While a crew hangs the breaker, a slack cable or hand line may lie along the top of its tank. A light hook at each side keeps it from sliding off the lid. It is no lifting point and does not hold the lid.
- It shares an M8 stud with the lid's clamping strip. The stud stands 17.2 mm above the strip, and washers and nut take 10.4 mm of that.
- The strip's edges lie 14 mm outboard and 22 mm inboard of the stud.
- The nut must be reached from straight above with a socket.
- The line is laid in from the lid's middle. Allow for a bundle 60 mm high and 40 mm wide.
- Pull: 50 N, outward or upward.
- The hanger's bridge begins 133 mm inboard of the stud.
- Outdoors, for the breaker's whole life; 2,000 a year.

A strip bent to a Z does this with two bends: a foot under the nut, an upright, and a tab that points to the lid's middle. Because the tab points away from the foot, the nut stays open to a socket from above. Bent the other way, the tab would cover it.

The strip is 30 mm wide and 2.5 mm thick, cut by laser from stainless 304, tumbled and powder coated. The hook stands 72 mm high, which leaves 67 mm between the levels of foot and tab. The tab reaches about 43 mm past the upright, enough for the 40 mm bundle, and ends 75 mm short of the bridge.

A 50 N pull outward at the top bends the upright's root with 50 x 69.5 / 31 = 112 MPa. Stainless 304 yields at about 210 MPa.

The 9 mm hole takes the stud. The foot lies wholly on the clamping strip, so the nut presses it flat.

The part in FreeCAD (millimetres):

```python
"""Relief hook."""

import math

import FreeCAD as App
import Part
from FreeCAD import Vector

CLEAR = {3: 3.4, 4: 4.5, 5: 5.5, 6: 6.6, 8: 9, 10: 11, 12: 13.5, 16: 18}
HOOK_W, HOOK_T, HOOK_H, HOOK_FOOT, HOOK_TAB = 30, 2.5, 72, 14, 44


def folded(points, t, radius):
    """Edge view of sheet whose middle runs through the points, with that inside radius at each bend."""
    points = [Vector(x, 0, z) for x, z in points]
    ways = [(b - a).normalize() for a, b in zip(points, points[1:])]
    normals = [Vector(-w.z, 0, w.x) for w in ways]
    mitres = [normals[0], *((a + b) * (1 / (1 + a.dot(b))) for a, b in zip(normals, normals[1:])), normals[-1]]
    left, right = ([p + m * (side * t / 2) for p, m in zip(points, mitres)] for side in (1, -1))

    left_radii, right_radii = [0], [0]
    for a, b in zip(ways, ways[1:]):
        turns_left = a.x * b.z - a.z * b.x > 0
        left_radii.append(radius if turns_left else radius + t)
        right_radii.append(radius + t if turns_left else radius)
    left_radii.append(0)
    right_radii.append(0)

    corners = right + left[::-1]
    radii = right_radii + left_radii[::-1]
    bends = []
    for k, (corner, r) in enumerate(zip(corners, radii)):
        if r == 0:
            bends.append((corner, None, corner))
            continue
        a = (corners[k - 1] - corner).normalize()
        b = (corners[(k + 1) % len(corners)] - corner).normalize()
        half = a.getAngle(b) / 2
        reach = r / math.tan(half)
        middle = corner + (a + b).normalize() * (r / math.sin(half) - r)
        bends.append((corner + a * reach, middle, corner + b * reach))

    edges = []
    for k, (start, middle, end) in enumerate(bends):
        edges.append(Part.LineSegment(bends[k - 1][2], start).toShape())
        if middle is not None:
            edges.append(Part.Arc(start, middle, end).toShape())
    return Part.Face(Part.Wire(edges))


m = HOOK_T / 2
profile = folded([(HOOK_FOOT, m), (-HOOK_FOOT, m), (-HOOK_FOOT, HOOK_H - m), (-HOOK_FOOT - HOOK_TAB, HOOK_H - m)], HOOK_T, HOOK_T)
hook = profile.translated(Vector(0, -HOOK_W / 2, 0)).extrude(Vector(0, HOOK_W, 0))
hook = hook.cut(Part.makeCylinder(CLEAR[8] / 2, 2 * HOOK_T, Vector(0, 0, -m)))

result = hook
Part.show(result)
```
